The middle of each glowing ear on a toy robot needs a dark cap. It also clamps the ear's lamp board and light ring in place. Quantity: 200,000 a year.

Heights are from the cap's seat in the light ring, positive outward (mm).

- Light ring: 41 across, clear. Its recess is 29.2 across, crossed by a slot 38.2 × 1.5, with the seat at 0. The ring's face stands at 1.7 beside the recess and slopes down to 0.5 at the rim. A hole passes through its middle, 12.7 across at the seat and 10.7 at its narrowest.
- Lamp board: top face at −2.4, with a central hole of 5.0.
- Ear: a central socket 4.85 across, its bottom at −6.7. A 2.3 × 6 screw comes up from behind, its head seated at −8.0.

The face should run on smoothly from the ring, with no screw in sight. Light may leave only round the cap.

One fastening can hold the whole stack if the cap has a stem. It is 4.6 mm across, passes the board's hole and enters the ear's socket. It ends at −6.2, which leaves 0.5 mm to the bottom, so that the screw clamps the stack and not the stem. A 1.8 mm pilot hole takes at least 4.2 mm of the screw, tip included.

Higher up the stem widens to 6.4 mm. That shoulder traps the board while the cap's underside holds the ring. A 0.6 mm board may be 0.1 mm thicker or thinner. With the shoulder at −2.4 and only 0.1 mm under the stem, a thick one leaves the ring 0.1 mm loose, and a thin one uses up the stem's gap. So the shoulder stands at −2.2. The cap meets the ring first, and the screw bows its middle down by about 0.2 mm onto the board, which takes some 50 N. The stem keeps about 0.3 mm to the bottom, and 0.2 mm over a thin board.

The visible part is a 29 mm disc with a thin bar, 38 × 1.3 mm, that lies in the ring's slot and keys the two together. Its top follows the ring's slope: 1.7 mm thick at the disc's edge, 2.2 in the middle, and thinner toward the ends of the bar.

Dark ABS blocks the light. The cap moulds in a plain two-plate tool.

CAD program (build123d, mm):

```python
"""Ear disc."""

import math
from build123d import *

WALL = 1.6  # the ear's floor
DRAFT = 1.0
RIB_DRAFT = 0.6
PILOT = 1.8
BOSS = 4.6
EAR_BOARD_T = 0.6
EAR_HIGH = 5
LENS_D, EAR_DISC_D, LENS_TOP = 41, 29, 6.3


def tan(degrees):
    return math.tan(math.radians(degrees))


def disc(d, at=(0, 0)):
    with BuildSketch() as outline:
        with Locations(at):
            Circle(d / 2)
    return outline.face()


def oblong(wide, high, r=0, at=(0, 0), angle=0):
    with BuildSketch() as outline:
        with Locations(at):
            if r:
                RectangleRounded(wide, high, r, rotation=angle)
            else:
                Rectangle(wide, high, rotation=angle)
    return outline.face()


def slab(outline, root, tip, edge=0, angle=DRAFT):
    """The outline at z = root, drawn in by the draft up or down to z = tip, where its edge is rounded."""
    way = 1 if tip > root else -1
    body = Solid.extrude(outline.moved(Pos(0, 0, root)), (0, 0, tip - root))
    if angle:
        body = body.draft(body.faces().sort_by(Axis.Z)[1:-1], Plane((0, 0, root), z_dir=(0, 0, way)), angle)
    return body.fillet(edge, body.faces().sort_by(Axis.Z)[-1 if way > 0 else 0].edges()) if edge else body


def rib(outline, tip, root, angle=RIB_DRAFT):
    """The outline at its tip, growing by the draft toward its root."""
    return slab(outline, tip, root, angle=-angle)


def post(at, d, tip, root, angle=RIB_DRAFT):
    return rib(disc(d, at), tip, root, angle)


def turned(points, at=(0, 0), edges=()):
    """A profile of (r, z) revolved about z; edges: (index of a point, its radius)."""
    with BuildPart() as body:
        with BuildSketch(Plane.XZ) as profile:
            Polygon(*points, align=None)
            for k, r in edges:
                fillet(profile.vertices().sort_by_distance(points[k])[0], r)
        revolve(axis=Axis.Z)
    return body.solid().moved(Pos(*at))


def socket(at, mouth, end, d, draft=0, lead=0.3):
    """A hole with a lead-in at its mouth; with draft, it has its size 3 deep."""
    way, r = math.copysign(1, end - mouth), d / 2 + 3 * tan(draft)
    return turned([(0, mouth), (r + lead, mouth), (r, mouth + way * lead), (r - abs(end - mouth) * tan(draft), end), (0, end)], at)


def pilot(at, mouth, end, d=PILOT):
    return socket(at, mouth, end, d, RIB_DRAFT)


def fused(*solids):
    return solids[0].fuse(*solids[1:]).solid()


EAR_FLOOR, EAR_SOCKET, RING_LEDGE = WALL, -WALL - 0.5, 4.6


def lens_body():
    """The face that light ring and disc share, from the ring's foot."""
    r, top = LENS_D / 2, LENS_TOP - EAR_FLOOR
    return turned([(0, 0), (r, 0), (r - 0.08, EAR_HIGH + 0.1 - EAR_FLOOR), (EAR_DISC_D / 2, top), (EAR_DISC_D / 4, top + 0.5), (0, top + 0.5)])


def ear_spokes(play=0):
    ledge = RING_LEDGE - EAR_FLOOR
    return fused(*[slab(outline, ledge, ledge + 4, angle=0) for outline in (disc(EAR_DISC_D + 2 * play), oblong(LENS_D - 3 + 2 * play, 1.3 + 2 * play))])


SHOULDER = EAR_FLOOR + EAR_BOARD_T + 0.2 - RING_LEDGE  # the cap meets the ring first, then the screw bows it onto the board
STEM_END = EAR_SOCKET + 0.5 - RING_LEDGE  # stays clear of the socket's bottom when the cap is bowed

down = Pos(0, 0, EAR_FLOOR - RING_LEDGE)
with BuildPart() as cap:
    add((lens_body() & ear_spokes()).moved(down))
    add([post((0, 0), BOSS + 1.8, SHOULDER, 0), post((0, 0), BOSS, STEM_END, -1)])
    add(pilot((0, 0), STEM_END, 0), mode=Mode.SUBTRACT)

result = cap.part
```
